The canopy over the electronics lifts off for service, and it needs four fixing points on the deck. Datum is the corner where the inside of the canopy's skirt meets the deck.

The skirt is 2 mm plastic and leans inward by 3°. It has a 3.4 mm hole 14 mm up its slope. The deck is 3 mm sheet with a 3.4 mm hole 14 mm inboard. Screws can be reached from outside the skirt and, before the frame is closed, from below the deck. Nobody can hold a nut inside once the canopy is on.

Each point should stand a 30 N pull on the skirt. The canopy screws will be undone hundreds of times in rain and spray residue. We use 600 a year.

Because no nut can be held inside, the bracket carries the threads itself. Both legs are tapped M3 in 3 mm of 304 stainless, which gives six turns. Stainless stands repeated screwing better than aluminium, if its threads are lubricated against galling, and needs no coating.

It is a 12 mm wide strip, laser cut and bent once. The bend closes to 87° so that the upright lies flat on the leaning skirt and does not pull the plastic out of shape.

The foot is 22 mm long and the upright 20 mm, with both threads 14 mm from the corner, clear of the bend's 6 mm outer radius. A 30 N pull at the upper screw gives 0.42 N m; over the 13.5 mm³ left beside the foot's hole that is 31 MPa.

CAD program (CadQuery, mm):

```python
"""Canopy bracket."""

import math
import cadquery as cq

CANOPY_WALL = 2
CANOPY_DRAFT = 3
BRACKET_W = 12
BRACKET_FOOT = 22
BRACKET_H = 20
BRACKET_HOLE = 14
BRACKET_T = 3


def heading(bearing):
    a = math.radians(bearing)
    return cq.Vector(math.cos(a), math.sin(a))


lean, inward = heading(90 - CANOPY_DRAFT), heading(-CANOPY_DRAFT)
top, across = lean * BRACKET_H, inward * BRACKET_T
heel = across + lean * ((BRACKET_T - across.y) / lean.y)
tip = top + across
screw = lean * BRACKET_HOLE - inward * CANOPY_WALL

part = (
    cq.Workplane("XZ")
    .polyline([
        (0, 0),
        (BRACKET_FOOT, 0),
        (BRACKET_FOOT, BRACKET_T),
        (heel.x, heel.y),
        (tip.x, tip.y),
        (top.x, top.y),
    ])
    .close()
    .extrude(BRACKET_W / 2, both=True)
)
part = part.edges("|Y").edges(cq.selectors.NearestToPointSelector((heel.x, 0, heel.y))).fillet(BRACKET_T)
part = part.edges("|Y").edges(cq.selectors.NearestToPointSelector((0, 0, 0))).fillet(2 * BRACKET_T)

foot_hole = cq.Workplane("XY", origin=(BRACKET_HOLE, 0, 0)).circle(3 / 2).extrude(BRACKET_T)
skirt_hole = (
    cq.Workplane(cq.Plane(origin=(screw.x, 0, screw.y), xDir=(0, 1, 0), normal=(inward.x, 0, inward.y)))
    .circle(3 / 2)
    .extrude(3 * BRACKET_T)
)

result = part.cut(foot_hole).cut(skirt_hole)
```
